Along each side of a 1.8 tonne machine's welded steel base runs a row of points for lashing and lifting hooks.

- The floor plate is 12 mm thick and projects 100 mm beyond the base's upright wall. Wall and deck together rise 93 mm above it.
- Points are 394 mm apart. Midway between them M16 floor anchors hold the projecting lip, which should be stiffened too.
- A seam runs in the corner between wall and floor plate.
- Pull: 10 kN from a hook or shackle, upward or outward in a plane square to the wall. The opening must pass a 40 mm hook.
- Nothing may project past the floor plate's edge, and people walk by.
- Indoors, splashed now and then; 240 a year.

One flat plate can be both eye and gusset. It is laser-cut from 12 mm S235, tumbled to take off the sharp edges, and welded to wall and floor plate along two sides.

It fills the lip, 100 mm out and 93 mm up, so both seams are as long as the place allows and the lip is held close to its edge. The 50 mm hole sits in the middle, which leaves 21.5 mm of plate above it. At 10 kN the hook shears two such sections: 10,000 / (2 × 21.5 × 12) = 19 MPa.

The outer top corner is clipped by 30 mm, so that it doesn't catch a shin. The inner bottom corner is clipped by 10 mm to clear the seam already there.

The model, in CadQuery:

```python
"""Eye, drawn lying flat: x runs out from the wall, y up from the floor plate's top."""

import cadquery as cq

FLOOR = 2000
FLOOR_T = 12
DECK, DECK_Z = 1800, 105
SNIPE = 10  # corners that clear another seam's bead
EYE_T = 12
EYE_CLIP = 30
EYE_HOLE = 50
EYE_L, EYE_H = (FLOOR - DECK) / 2, DECK_Z - FLOOR_T

eye = (
    cq.Workplane("XY")
    .polyline([(SNIPE, 0), (EYE_L, 0), (EYE_L, EYE_H - EYE_CLIP), (EYE_L - EYE_CLIP, EYE_H), (0, EYE_H), (0, SNIPE)])
    .close()
    .moveTo(EYE_L / 2, EYE_H / 2)
    .circle(EYE_HOLE / 2)
    .extrude(EYE_T)
)

result = eye
```
